- One spring opens both arms of a bicycle rim brake and draws the cable back.
- Datum: the pivot axis; x across the wheel, y up.
- Its middle sits in a collar slot, 2.1 mm wide, whose floor passes over the pivot at 5.05 mm radius and slopes down 35 degrees on both sides. The collar is 16.6 mm across.
- It pushes outward on two forks, each 2.2 mm wide. With the brake open they bear at (-25.3, -18.0) and (29.3, -17.4) mm, in a plane 2.3 mm further from the frame than the slot.
- Each fork swings inward about the pivot: 10 degrees to the rim, 24.5 at most.
- Wanted on the rim: about 880 N mm of opening moment on each arm. Some push must remain when open.
- Rain and salt; 100,000 a year.

A straight wire from slot to fork would be short and strained far harder by this swing, so each side gets one coil to lengthen it. The wire is 1.9 mm, which fits slot and forks. The coils are 10 mm in mean diameter, an index of 5.3 that bends without trouble. They sit 13.3 mm either side of the pivot and 8.1 mm below it, about 1 mm clear of the collar.

Both coils climb the same way along the pivot. The left one therefore ends in the plane of the forks, while the right leg needs a 4.6 mm crank to come back to it.

Stress is the weak point. I estimate 1,600 MPa in the middle on the rim, of about 2,100 MPa for patented DH wire. So the spring is bent wider than it sits, stress relieved, plated, baked and then preset over the whole swing. That leaves 3 degrees of preload in each leg with the brake open.

The part in OpenSCAD (millimetres):

```openscad
// Return spring.

$fn = 96;

POST_Z = 1.6;
WIRE = 1.9;
COIL_R = 5;
COIL_PITCH = 2.3;
BRIDGE_R = 6;
BRIDGE_ANGLE = 35;
BRIDGE_L = 15.5;
LEFT_ANGLE = 62;
LEFT_LEG = 21.5;
RIGHT_ANGLE = 49;
RIGHT_LEG = 11.5;
CRANK = 30;
CRANK_R = 4;
CRANK_AT = 2;
COIL_LEAN = asin(COIL_PITCH / (4 * COIL_R));
COIL = [["TURN", -COIL_LEAN], ["BEND", 180, COIL_R], ["TURN", -2 * COIL_LEAN], ["BEND", 180, COIL_R], ["TURN", -COIL_LEAN]];  // one rising turn
CRANK_L = 2 * (COIL_PITCH - CRANK_R * (1 - cos(CRANK))) / sin(CRANK);  // brings the right leg down to its fork
SPRING = [
    ["FEED", LEFT_LEG], ["BEND", LEFT_ANGLE - BRIDGE_ANGLE, COIL_R], each COIL,
    ["FEED", BRIDGE_L], ["BEND", 2 * BRIDGE_ANGLE, BRIDGE_R], ["FEED", BRIDGE_L],
    each COIL, ["BEND", RIGHT_ANGLE - BRIDGE_ANGLE, COIL_R], ["FEED", CRANK_AT],
    ["TURN", 90], ["BEND", CRANK, CRANK_R], ["FEED", CRANK_L],
    ["TURN", 180], ["BEND", CRANK, CRANK_R], ["FEED", RIGHT_LEG]
];

// The wire runs along the local x and bends towards the local y.
START = [
    [cos(LEFT_ANGLE),  sin(LEFT_ANGLE),  0, 0],
    [sin(LEFT_ANGLE), -cos(LEFT_ANGLE),  0, 0],
    [0,                0,               -1, POST_Z],
    [0,                0,                0, 1]
];

function turn(a) = [[1, 0, 0, 0], [0, cos(a), -sin(a), 0], [0, sin(a), cos(a), 0], [0, 0, 0, 1]];
function feed(l) = [[1, 0, 0, l], [0, 1, 0, 0], [0, 0, 1, 0], [0, 0, 0, 1]];
function bend(a, r) = [[cos(a), -sin(a), 0, r * sin(a)], [sin(a), cos(a), 0, r * (1 - cos(a))], [0, 0, 1, 0], [0, 0, 0, 1]];

function step(move) =
    move[0] == "TURN" ? turn(move[1]) :
    move[0] == "FEED" ? feed(move[1]) :
    bend(move[1], move[2]);

// Frame of the wire before move i, and the sum of its turns up to there.
function pose(i) = i == 0 ? START : pose(i - 1) * step(SPRING[i - 1]);
function roll(i) = i == 0 ? 0 : roll(i - 1) + (SPRING[i - 1][0] == "TURN" ? SPRING[i - 1][1] : 0);

// Section of the wire; taking the turns back out keeps the skin from twisting.
function ring(at, turned) = [
    for (j = [0 : $fn - 1])
        let (a = 360 * j / $fn - turned, p = at * [0, WIRE / 2 * cos(a), WIRE / 2 * sin(a), 1])
        [p[0], p[1], p[2]]
];

// The wire from the left tip to the right, with the bridge centred on the pivot axis.
module spring() {
    rings = [
        ring(START, 0),
        for (i = [0 : len(SPRING) - 1])
            let (move = SPRING[i], at = pose(i), turned = roll(i))
            if (move[0] == "FEED")
                ring(at * feed(move[1]), turned)
            else if (move[0] == "BEND")
                let (n = ceil($fn * move[1] / 360))
                for (k = [1 : n])
                    ring(at * bend(move[1] * k / n, move[2]), turned)
    ];
    last = len(rings) - 1;

    bridge = [for (i = [0 : len(SPRING) - 1]) if (SPRING[i][2] == BRIDGE_R) i][0];
    centre = pose(bridge) * [0, BRIDGE_R, 0, 1];

    translate([-centre[0], -centre[1], 0])
        polyhedron(
            points = [for (r = rings) each r],
            faces = [
                [for (j = [0 : $fn - 1]) j],
                for (i = [0 : last - 1], j = [0 : $fn - 1])
                    let (a = i * $fn + j, b = i * $fn + (j + 1) % $fn)
                    each [[a, a + $fn, b + $fn], [a, b + $fn, b]],
                [for (j = [$fn - 1 : -1 : 0]) last * $fn + j]
            ],
            convexity = 10
        );
}

spring();
```
